This plate carries the electrics in a vehicle's front end, about 2.5 kg. Origin: bay wall (x outward), vehicle's middle (y, positive to the left as you face the units), underside (z). Units mount on the face at x 63.

M4 pairs, side by side: drives at y −24, 66, 155, z 550, ±37; radio y −105, z 550, ±29; terminal rail y −170, z 550, ±17; safety relay y −166, z 150, ±19. Earth screw M4 at (188, 628).
M3 posts: board at (−100, 385), ±80 × ±40; board at (105, 385), ±70 × ±40.

Side frames' inner faces: y ±206, M4 threads at x 95, z 380 and 625. Below z 328 another panel's flanges cover them. The roof is at z 670; cables come over the top edge. A signal bundle comes through near y −134, z 468, and a motor lead at y 173.5, z 101. Cables need tying everywhere. The vehicle brakes at 3 m/s². 300 yearly.

Everything should screw on from the front, with no nuts behind, so the sheet has to hold threads. In 4 mm of 5052 an M4 gets more than five turns. The plate is laser-cut, bent into a channel and powder-coated, and its threads are tapped in a jig.

It is 411.5 mm wide over the bare flanges and runs from z 85 to 652, which leaves 18 mm under the roof for the cables. A flange on each side reaches x 104 and takes two M4 screws. Below z 340 the flanges and all within 14 mm of the frames are cut away, so the other panel's flanges have the frames to themselves. The frames stand 412 mm apart and the powder adds about 0.15 mm, so a plate of the full 412 mm would be that much too wide. At 411.5 mm it has about 0.35 mm of play, of which the folding may take up to 0.3 mm; the screws then draw the flanges onto the frames.

The signal bundle gets an opening of 56 × 25 mm, the motor lead an 8 mm hole for a grommet. Pairs of slots leave bridges in the sheet, round which cable ties go, with no extra pieces. Two windows where nothing is mounted save about 220 g.

The part in CadQuery (millimetres):

```python
"""Front gear plate. Origin, x and z are the brief's; y runs the other way, to the right as you face the units."""

import cadquery as cq

WIDTH = 450
SIDE = 218
SHEET, GEAR_T = 2, 4  # the sheet gauges
FRAME_T = 10
FRAME_END = 105
INSIDE = SIDE - SHEET - FRAME_T  # half the room between the side frames
FLANGE_PLAY = 0.25  # between each bare flange and its frame; the powder takes some 0.08 of it
GEAR_X = 63
GUARD_Y = -197  # a guard arm behind the plate; its motor's lead comes through the grommet
GUARD_BRACKET = (4, 11)
CLEAR = {4: 4.5}
WORM_BOX_H = 25  # gearbox height
GEAR_Z, FRONT_FLANGE_Z, UNIT_ROW, BOARD_ROW = (85, 652), 340, 550, 385
UNIT_WIDTHS = {"Servo drive 400 W": 60, "Servo drive 100 W": 60, "Radio": 44, "Safety relay": 24}
ELECTRICS = {  # by their use: piece, and y and z in the vehicle
    "radio": ("Radio", -105, UNIT_ROW), "front travel": ("Servo drive 400 W", -24, UNIT_ROW),
    "hoist": ("Servo drive 400 W", 66, UNIT_ROW), "turn": ("Servo drive 100 W", 155, UNIT_ROW),
    "safety": ("Safety relay", -166, 150)}
TERMINALS_AT = (-170, UNIT_ROW)
TERMINAL_RAIL = 54  # length
EARTH_AT = (188, 628)
BOARDS = {"Controller board": (170, 90), "End board": (150, 90)}
BOARD_AT = {"Controller board": (-100, BOARD_ROW), "End board": (105, BOARD_ROW)}
TIES = {  # bridges for cable ties: rows along y, columns along z
    "bus": ((-100, -55, 25, 115), 640), "system": ((-96, 21, 111), 462), "steering": (21, (485, 615)), "bogie": ((86,), 452),
    "tap": ((25, 60), 295), "lane": (0, (255, 140)), "floor": ((-125, -35, 35, 125), 97),
    "panel": (-135, (290, 190)), "sensors": ((-90, -45, 90), 150), "back": ((150, 65, -60), 470), "drop": (-139, (612, 490))}
GUARD_LEAD_Z = 101


def gear(y, z):
    """A place on the gear plate, by the vehicle's y and z."""
    return -y, z


def bores(d, points):
    """Round holes through the plate."""
    return (cq.Workplane("YZ", origin=(GEAR_X, 0, 0)).pushPoints(points)
            .circle(d / 2).extrude(2 * GEAR_T, both=True))


def pockets(w, h, r, points, depth=2 * GEAR_T):
    """Rectangular openings with rounded corners."""
    return (cq.Workplane("YZ", origin=(GEAR_X, 0, 0)).pushPoints(points)
            .rect(w, h).extrude(depth, both=True).edges("|X").fillet(r))


def channel(face, lip, z, t):
    """A plate across an end frame, with a flange to each side frame."""
    height, half = z[1] - z[0], INSIDE - FLANGE_PLAY
    outer = (cq.Workplane("XY", origin=(face - t, 0, z[0]))
             .box(lip - face + t, 2 * half, height, centered=(False, True, False))
             .edges("|Z and <X").fillet(2 * t))
    inner = (cq.Workplane("XY", origin=(face, 0, z[0] - 1))
             .box(lip - face + 1, 2 * (half - t), height + 2, centered=(False, True, False))
             .edges("|Z and <X").fillet(t))
    return outer.cut(inner)


def gear_plate():
    plate = channel(GEAR_X, FRAME_END - 1, GEAR_Z, GEAR_T)
    flange_holes = (cq.Workplane("XZ").pushPoints([(95, 380), (95, 625)])
                    .circle(CLEAR[4] / 2).extrude(INSIDE + 1, both=True))

    m4 = [gear(*EARTH_AT)]
    for name, y, z in ELECTRICS.values():
        m4 += [gear(y + s * (UNIT_WIDTHS[name] / 2 + 7), z) for s in (-1, 1)]
    y, z = TERMINALS_AT
    m4 += [gear(y + s * (TERMINAL_RAIL / 2 - 10), z) for s in (-1, 1)]

    m3 = []
    for name, (y, z) in BOARD_AT.items():
        w, h = BOARDS[name]
        m3 += [gear(y + s * (w / 2 - 5), z + t * (h / 2 - 5)) for s in (-1, 1) for t in (-1, 1)]

    grommet = [(GUARD_Y + GUARD_BRACKET[1] + WORM_BOX_H / 2, GUARD_LEAD_Z)]

    # a slot to each side of a tie's bridge
    rows, columns = [], []
    for y, z in TIES.values():
        if isinstance(z, tuple):
            columns += [gear(y + s, v) for v in z for s in (-4, 4)]
        else:
            rows += [gear(v, z + s) for v in y for s in (-4, 4)]

    return (plate.cut(flange_holes)
            .cut(bores(4, m4))
            .cut(bores(3, m3))
            .cut(bores(8, grommet))
            .cut(pockets(6, 4, 1, rows))
            .cut(pockets(4, 6, 1, columns)))


def make_front_gear_plate():
    # the instrument panel's flanges lie here
    low, high = INSIDE - 14, WIDTH
    middle = (low + high) / 2
    corners = pockets(high - low, FRONT_FLANGE_Z, 3,
                      [(-middle, FRONT_FLANGE_Z / 2), (middle, FRONT_FLANGE_Z / 2)], FRAME_END - GEAR_X + 5)
    windows = pockets(95, 110, 10, [(-67.5, 225), (67.5, 225)])
    cables = pockets(56, 25, 10, [(134, 468.5)])  # the signal bundle comes through
    return gear_plate().cut(corners).cut(windows).cut(cables)


result = make_front_gear_plate()
```
